If a robot's shoulder runs past its range, this peg must stop it and be the piece that gets spoiled. It sits in a bored socket in the upper arm, Ø75 and 115 deep, 265 mm from the shoulder axis. Datum is the socket's mouth. A retaining washer reaches to 34 mm from the peg's axis, just above the mouth.

The peg swings between two iron horns. The forward one covers 77 to 117 mm from the mouth, the rear one 57 to 117. A polyurethane sleeve, Ø76 outside and 60 long, bored to suit you, sits over the end.

The motor may press the peg on a horn with 60 kN, and that must leave no bend. In an overrun it must absorb 5 kJ within 28 mm forward, or 2.1 kJ within 9 mm backward. The socket bears 330 kN. Afterwards it is pulled out from the free end and replaced. 600 a year.

The peg has to stay elastic at 60 kN and then bend a long way without snapping, so it is turned from normalised S355 and left soft.

A neck of Ø64 would bear the motor and absorb both overruns, but backward it would overload the socket. At 60 kN in the middle of the forward horn, 91 mm beyond the 6 mm taper at its root, it sees 5.5 kN m, or 212 MPa, below yield. In bar this thick S355 is only sure to yield at 325 MPa, so fully plastic the neck carries 64³/6 × 325 = 14.2 kN m. Over the 71 mm from there to the horn's edge that is 200 kN, and 28 mm of travel absorbs 5.6 kJ. Backward, over 51 mm, it is 278 kN and about 2.5 kJ in 9 mm. But those are the forces at which it starts to bend. The steel then hardens toward its tensile strength, at least 470 MPa, where the neck pushes backward with 64³/6 × 470 / 51 = 403 kN. That is 22% over the socket's 330 kN, so such a peg could spoil the arm.

So the neck is Ø58, in bar checked batch by batch for a tensile strength of 470 to 515 MPa. It sees 285 MPa at 60 kN and pushes backward with 328 kN at 515 MPa. At 398 MPa, midway between yield and 470, it absorbs 5.1 kJ forward and 2.3 kJ backward. But 328 kN leaves next to nothing, and steel bent this far can push harder than its tensile strength tells. So a sample of the strongest bar allowed, bent backward in a press until it has absorbed 2.1 kJ, still has to show that it stays under 330 kN. A sample of the weakest bar has to show 5 kJ forward within 28 mm, and another 2.1 kJ backward within 9 mm, since without hardening Ø58 would absorb only 4.2 and 1.9 kJ. If the strongest bar pushes too hard, the neck can go down to Ø56, where 60 kN makes 317 MPa. At 398 MPa that absorbs only 4.6 kJ forward and just under 2.1 kJ backward, so strongest and weakest bar are then both tested again.

The shank is Ø74.9 and fills the socket's depth. Its shoulder gives the retaining washer something to hold. The neck widens to Ø61 at its root, which clears the washer. The sleeve is bored Ø57, to grip the neck. An M12 thread in the free end takes the puller.

The part in CadQuery (millimetres):

```python
"""Stop peg. In a forward overrun its neck starts to bend at 149 kN, hardens to 215 or more, and takes the 5 kJ of arm, load, rotor and weight within 6 degrees, short of the balancer's stroke;
backward, from 207 kN, 2.1 kJ within 2 degrees, short of the link post, where the strongest bar allowed hardens to about 328 kN, barely under the socket's 330.
Bent samples of the strongest and the weakest bar still have to prove this. After an overrun the peg is pulled and changed, with the arm upright."""

import cadquery as cq

PILOT_PLAY = 0.1

REAR_HORN_FACE = 103
HUB_BACK = 160
PEG = 75
PEG_NECK = 58  # in S355 of 470 to 515 MPa tensile strength; a neck of 64 would overload the socket
PEG_SUNK = 115
BUFFER = (PEG_NECK - 1, 76, 60)  # bore, outside, long
PEG_LENGTH, PEG_SHANK = HUB_BACK - REAR_HORN_FACE + BUFFER[2], PEG - PILOT_PLAY
PEG_PROFILE = [(0, -PEG_SUNK), (PEG_SHANK / 2 - 2, -PEG_SUNK), (PEG_SHANK / 2, 2 - PEG_SUNK), (PEG_SHANK / 2, 0), (PEG_NECK / 2 + 1.6, 0), (PEG_NECK / 2 + 0.6, 2), (PEG_NECK / 2, 6), (PEG_NECK / 2, PEG_LENGTH - 2),
               (PEG_NECK / 2 - 2, PEG_LENGTH), (0, PEG_LENGTH)]
PEG_PULLER = (12, 20)  # diameter, depth

result = (
    cq.Workplane("XZ")
    .polyline(PEG_PROFILE)
    .close()
    .revolve(360, (0, 0), (0, 1))
    .faces(">Z")
    .workplane(origin=(0, 0, PEG_LENGTH))
    .hole(*PEG_PULLER)
)
```
